The last moving link of a welding robot: it turns the torch, and the torch's hose runs through its middle. Make 3,000 a year.

Heights count from the tool's face, along the axis.
- Tool: a 50 mm pilot 3 long, six M4 screws on a 58 circle that reach 7 in, and a 4 mm pin on the same circle, midway between two screws, that reaches 6 in.
- Hose: 42.5 mm, with at least 3.5 free on each side so that it can lean.
- Lower lip seal: 66 bore, between 4 and 10.
- Bearing: 60 bore, from 24 to 32, then a 1 mm spacer.
- Gear: 56 bore, from 33 to 43, pressed on.
- A nut above the gear, up to 48.5, clamps gear, spacer and bearing.
- Upper lip seal: 55 bore, between 52 and 57.
- A zero mark must show beside the tool's face, opposite the pin.
- 10 kg at 100 mm in front of the face; 24 N m peak. Oil inside, spatter outside.

Everything is squeezed between the hose and the bearing. A 50 bore gives the hose 3.75 a side and is also the tool's pilot seat, so only 5 mm of wall is left under the bearing and 3 under the gear. Torque is no trouble: 24 N m on the 56/50 tube gives about 2 MPa. Thin walls, a fine thread and seal tracks still ask for a strong steel, so it is 42CrMo4, turned, with bearing seat, gear seat and both seal tracks ground, then blackened.

Diameters step down from the tool's face, 66, 60, 56 and 55, so each piece slides over the ones above its seat. The 66 step is the shoulder. Bearing and gear seats end 0.3 short of what they carry, so the M56 x 0.75 nut clamps the pieces and doesn't bottom on the flange.

The gear's seat is 56.05, for a press of 0.05. The M4 holes lie midway in the 8 mm rim, with 2 mm of steel on either side. A drilled pip at the rim marks zero.

The part in build123d (millimetres):

```python
"""Flange. The tool's face lies at z = -100 and looks toward -Z, so a height from that face is z + 100."""

import math
from functools import cache
from typing import NamedTuple
from build123d import *

FLANGE_DROP = 100
PITCH = {3: 0.5, 4: 0.7, 5: 0.8, 6: 1, 8: 1.25, 10: 1.5, 12: 1.75}
CLEARANCE = {3: 3.4, 4: 4.5, 5: 5.5, 6: 6.6, 8: 9, 10: 11, 16: 18}  # ISO 273, medium, but M16 has 18 for 17.5
COUNTERBORE = {3: 6.5, 4: 8, 5: 10, 6: 11, 8: 15, 10: 18}
LEAD_IN = 0.5
PRESS = 0.05
DRILL_POINT = 140
DOWEL_PRESS = 0.02
SLOT_PLAY = 2  # a dowel that only clocks a piece stands in a slot so much longer than wide
GROOVE_W = 3
GROOVE_DEPTH = 1.5
J6_BEARING = (60, 76, 8)
J6_BEARING_TOP = -68
J6_TOP_SEAL = (55, 63, 5)
J6_SEAL = (66, 76, 6)
FLANGE_BORE = 50
FLANGE_TOP = -42
FLANGE_CIRCLE = 58
NUT_THREAD = 56
NUT_H = 5.5
NUT_RELIEF = (55, 1.3)
J6_SPACER = (56.2, 64.6, 1)
ADAPTER_GRIP = 9


class Spur(NamedTuple):
    """A 20 degree spur gear; its hub starts at z = 0 and the teeth follow. thin: its share of the backlash, in modules."""
    module: float
    teeth: int
    width: float
    hub: float
    hub_l: float
    bore: float
    thin: float = 0.06

    @property
    def radius(self):
        return self.module * self.teeth / 2

    @property
    def length(self):
        return self.hub_l + self.width


J6_GEAR = Spur(1, 65, 10, 0, 0, 56, 0.04)
X, Y, Z = Vector(1, 0, 0), Vector(0, 1, 0), Vector(0, 0, 1)


def facing(origin, way, side=None):
    """A place with its z along way and its x along side."""
    return Plane(origin, x_dir=side or (Y if abs(way.X) > 0.9 else X), z_dir=way).location


def point(place, x=0, y=0, z=0):
    return (place * Pos(x, y, z)).position


def heading(place, way):
    return point(place, *way) - place.position


def polar(radius, angle):
    return radius * math.cos(math.radians(angle)), radius * math.sin(math.radians(angle))


def circle_of(place, diameter, count, start=0, only=None):
    """Points on a bolt circle about the place's z."""
    return [point(place, *polar(diameter / 2, start + 360 * k / count)) for k in only or range(count)]


class Holes(NamedTuple):
    """Like holes. kind: drill, tap, ream, bore (drilled and bored), sink (flat floor), pocket (milled) or seat (bored to H7). cored: what is open before the cut."""
    mouths: list
    out: Vector
    d: float
    depth: float
    kind: str = "drill"
    through: bool = False
    above: float = 0  # metal that stands over the mouth
    cored: float = 0
    fine: float = 0  # pitch of a fine thread

    @property
    def pitch(self):
        return self.fine or PITCH[self.d]

    @property
    def drilled(self):
        """Diameter and depth of the drill that goes before a tap or reamer."""
        if self.kind == "tap":
            return round(self.d - self.pitch + 0.01, 1), self.depth + (0 if self.through else math.ceil(2 * self.pitch))
        return (round(self.d - (0.2 if self.d < 13 else 0.5), 1), self.depth + (0 if self.through else 1)) if self.kind in ("ream", "bore") else (self.d, self.depth)

    def seen_from(self, place):
        return self._replace(mouths=[point(place.inverse(), *p) for p in self.mouths], out=heading(place.inverse(), self.out))

    def threads(self):
        return [{"male": False, "d": self.d, "pitch": self.pitch, "from": p, "to": p - self.out * self.depth} for p in self.mouths]


class Screws(NamedTuple):
    """A screwed joint: points on the tapped face, the way to the heads, and the thickness under them."""
    points: list
    out: Vector
    d: int
    grip: float
    length: float
    standard: str = "ISO4762"

    def at(self, height):
        return [Vector(p) + self.out * height for p in self.points]

    def tapped(self, wall=0, above=0):
        return Holes(self.at(0), self.out, self.d, wall or math.ceil(self.length - self.grip + 1.5 * PITCH[self.d]), "tap", bool(wall), above)

    def clear(self, top=None, bottom=0):
        top = self.grip if top is None else top
        return Holes(self.at(top), self.out, CLEARANCE[self.d], top - bottom, through=True)

    def sunk(self, top):
        return Holes(self.at(top), self.out, COUNTERBORE[self.d], top - self.grip, "sink")


class Slot(NamedTuple):
    """A milled slot, H7 across, that holds a dowel sideways and leaves it free along the x of its mouth."""
    mouth: Location
    width: float
    depth: float

    def seen_from(self, place):
        return self._replace(mouth=place.inverse() * self.mouth)

    def floor(self):
        with BuildSketch(mode=Mode.PRIVATE) as plan:
            SlotCenterToCenter(SLOT_PLAY, self.width)
        return self.mouth * Pos(0, 0, -self.depth) * plan.sketch.face()


class Dowels(NamedTuple):
    """ISO 2338 pins, half in each piece."""
    points: list
    out: Vector
    d: int
    length: float

    def reamed(self, side, wall=0):
        return Holes([Vector(p) for p in self.points], self.out * -side, self.d - DOWEL_PRESS * (side < 0), wall or self.length / 2 + (0.5 if side > 0 else 0), "ream", bool(wall))

    def slot(self, toward):
        """For the free end of the last pin; it points at the pin or pilot that centres the piece."""
        return Slot(facing(self.points[-1], -self.out, Vector(toward) - Vector(self.points[-1])), self.d, self.length / 2 + 0.5)

    def hole_and_slot(self, wall=0):
        """For the free ends of a pair."""
        return self._replace(points=self.points[:1]).reamed(1, wall), self.slot(self.points[0])


def zero_mark(at, out):
    """One of two pips that stand side by side across a joint at its zero, well within one turn of its motor."""
    return Holes([Vector(at)], out, 2, 1, above=1)


ADAPTER_AT = facing((0, 0, -FLANGE_DROP), -Z)
ADAPTER_SCREWS = Screws(circle_of(ADAPTER_AT, FLANGE_CIRCLE, 6, 30), -Z, 4, ADAPTER_GRIP, 16)  # the adapter is the tool, 9 thick under their heads
ADAPTER_DOWEL = Dowels([point(ADAPTER_AT, FLANGE_CIRCLE / 2)], -Z, 4, 12)


def side(y):
    """A sketch plane across a cross axis: x forward, y up; it extrudes toward -Y."""
    return Plane.XZ.offset(-y)


def cut(*groups):
    """Cuts holes from the piece being built."""
    for holes in groups:
        r, (pilot, deep), top = holes.d / 2, holes.drilled, holes.above
        wall = [(r + LEAD_IN, top), (r + LEAD_IN, 0), (r, -LEAD_IN)][not top:] if holes.kind == "seat" else [(r, top)]
        floor = [(0, -holes.depth)]
        if holes.kind in ("drill", "tap", "ream") and not holes.through:
            floor = [(pilot / 2, -holes.depth), (pilot / 2, -deep)] * (deep > holes.depth) + [(0, -deep - pilot / 2 / math.tan(math.radians(DRILL_POINT / 2)))]
        with Locations(*[facing(mouth, holes.out) for mouth in holes.mouths]):
            add(turned(tuple([(0, top), *wall, (r, -holes.depth), *floor])), mode=Mode.SUBTRACT)


@cache
def turned(profile):
    """A solid of revolution about Z from (radius, z) corners."""
    with BuildPart() as solid:
        with BuildSketch(Plane.XZ):
            with BuildLine():
                Polyline(*profile, close=True)
            make_face()
        revolve(axis=Axis.Z)
    return solid.part


def stepped(outside, inside=None, edge=LEAD_IN):
    """The half section of a turned piece from its (diameter, from, to) steps, with every outside corner chamfered."""
    inside = inside or [(0, outside[0][1], outside[-1][2])]
    corners = [(d / 2, z) for d, *ends in outside for z in ends] + [(d / 2, z) for d, *ends in inside for z in ends][::-1]
    profile = []
    for before, here, after in zip(corners[-1:] + corners, corners, corners[1:] + corners[:1]):
        back, on = Vector(before) - Vector(here), Vector(after) - Vector(here)
        size = round(min(edge, 0.45 * back.length, 0.45 * on.length), 1)
        if here[0] and size and on.cross(back).Z > 0 and abs(on.dot(back)) < 1e-6:
            profile += [tuple(Vector(here) + way.normalized() * size)[:2] for way in (back, on)]
        else:
            profile.append(here)
    return tuple(profile)


J6_GEAR_TOP, J6_BEARING_FOOT = J6_BEARING_TOP + J6_SPACER[2] + J6_GEAR.length, J6_BEARING_TOP - J6_BEARING[2]
JOURNAL_TOP, GEAR_SEAT_TOP, NUT_TOP = J6_BEARING_TOP - 0.3, J6_GEAR_TOP - 0.3, J6_GEAR_TOP + NUT_H
FLANGE_TRACKS = [(J6_SEAL[0], -FLANGE_DROP, J6_BEARING_FOOT), (J6_BEARING[0] - 0.01, J6_BEARING_FOOT, JOURNAL_TOP), (J6_GEAR.bore + PRESS, JOURNAL_TOP, GEAR_SEAT_TOP),
                 (J6_TOP_SEAL[0], NUT_TOP, FLANGE_TOP)]
FLANGE_HOLES = [ADAPTER_SCREWS.tapped(), ADAPTER_DOWEL.reamed(-1)]
FLANGE_MARK = zero_mark((-J6_SEAL[0] / 2, 0, 2 - FLANGE_DROP), -X)


def flange_blank(stock=0):
    *seats, track = [(d + 2 * stock, *ends) for d, *ends in FLANGE_TRACKS]
    return stepped([*seats, (NUT_THREAD, GEAR_SEAT_TOP, NUT_TOP), track], [(FLANGE_BORE, -FLANGE_DROP, FLANGE_TOP)], 0.4)


@cache
def make_ring(bore, outside, width, edge=0):
    """A washer, a dowel or the ring of a bearing."""
    return turned(stepped([(outside, 0, width)], [(bore, 0, width)], edge))


def o_ring_groove(bore, face, way, height=GROOVE_DEPTH):
    with Locations((0, 0, min(face, face + way * height))):
        add(make_ring(bore, bore + 2 * GROOVE_W, height), mode=Mode.SUBTRACT)


with BuildPart() as flange:
    add(turned(flange_blank()))
    o_ring_groove(NUT_RELIEF[0], GEAR_SEAT_TOP, 1, NUT_RELIEF[1])
    cut(*FLANGE_HOLES, FLANGE_MARK)

result = flange.part
```
